A pool cleaner's pump motor stands in a dry box directly above its pump. This part joins the two: it keeps water out along the shaft and carries some 14 W of motor heat into the pumped water.

Depths are measured from the underside of the motor's mounting plate, which clamps the part down.
- Motor: pilot 13 mm across reaching to 2.5 mm; two screw heads, 5.6 mm across and 2.4 mm deep, 25 mm apart.
- Shaft: 5 mm, up to 3,600 rpm. Two bought lip seals, 5 × 12 × 4 mm.
- Box floor: a round seat 36 mm across at 4 mm depth, with a 30.6 mm hole below it that narrows slightly. The hole's mouth is a cone, 31.9 mm across at the seat and ending at 5.8 mm depth, which leads the O-ring in.
- The pump chamber's roof is at 11.5 mm and should be continuous.
- An O-ring of 27 × 2 mm seals against the hole.
- Chlorinated water at 0.2 bar plus the pump's pressure.
- 60,000 a year.

Heat and concentricity decide this one. Plastic would insulate the motor, so I turn it from 6061 aluminium and anodise it against the water. Its lower end is the pump's roof, with about 670 mm² of metal in the flow.

The seals last only if the shaft runs true in them. The motor's pilot bore (13.06 mm), the 12 mm seal seat and the 30.3 mm spigot are therefore cut in one chucking. Between pilot and seat a short cone leads the seals in. They stack 8 mm deep on a shoulder with an 8 mm hole.

The flange is 36 mm across and 4 mm thick, filling the space between plate and seat. The O-ring groove is 27.4 mm at its base. In the hole that leaves about 1.57 mm for a 2 mm ring, a squeeze of 21 percent.

Two drilled pockets, 6.5 mm across and 2.8 mm deep, take the motor's screw heads, so that plate and housing touch fully.

The model, in CadQuery:

```python
"""Seal housing."""

import math
import cadquery as cq

MOTOR_HOLES = 25
SEAL_D = 12
SEAL_T = 4
HOUSING_D, HOUSING_FLANGE, HOUSING_SPIGOT, HOUSING_L, HOUSING_HOLE = 36, 4, 30.3, 11.5, 8
PILOT_BORE, PILOT_DEPTH, HEAD_POCKET = 13.06, 2.7, (6.5, 2.8)
O_GROOVE_D = 27.4
O_GROOVE = (6, 8.7)


def tan(angle):
    return math.tan(math.radians(angle))


def turned(profile):
    return cq.Workplane("XZ").polyline(profile).close().revolve(360, (0, 0, 0), (0, 1, 0))


def housing_bore():
    """The housing's bore from the top, r and z: the motor's pilot, a lead-in, and the seat of both seals."""
    seat = -PILOT_DEPTH - 2 * SEAL_T
    return [
        (PILOT_BORE / 2 + 0.4, 0),
        (PILOT_BORE / 2, -0.4),
        (PILOT_BORE / 2, -PILOT_DEPTH),
        (SEAL_D / 2, -PILOT_DEPTH - 1),
        (SEAL_D / 2, seat),
        (HOUSING_HOLE / 2, seat),
    ]


r, groove, (d, depth) = HOUSING_SPIGOT / 2, O_GROOVE_D / 2, HEAD_POCKET
housing = turned([
    *housing_bore(),
    (HOUSING_HOLE / 2, -HOUSING_L),
    (r - 0.5, -HOUSING_L),
    (r, 1 - HOUSING_L),
    (r, -O_GROOVE[1]),
    (groove, -O_GROOVE[1]),
    (groove, -O_GROOVE[0]),
    (r, -O_GROOVE[0]),
    (r, -HOUSING_FLANGE),
    (HOUSING_D / 2, -HOUSING_FLANGE),
    (HOUSING_D / 2, -0.3),
    (HOUSING_D / 2 - 0.3, 0),
])

# room for the heads of the motor's screws
pocket = turned([(0, 0), (d / 2, 0), (d / 2, -depth), (0, -depth - d / 2 / tan(59))])
for y in (-MOTOR_HOLES / 2, MOTOR_HOLES / 2):
    housing = housing.cut(pocket.translate((0, y, 0)))

result = housing
```
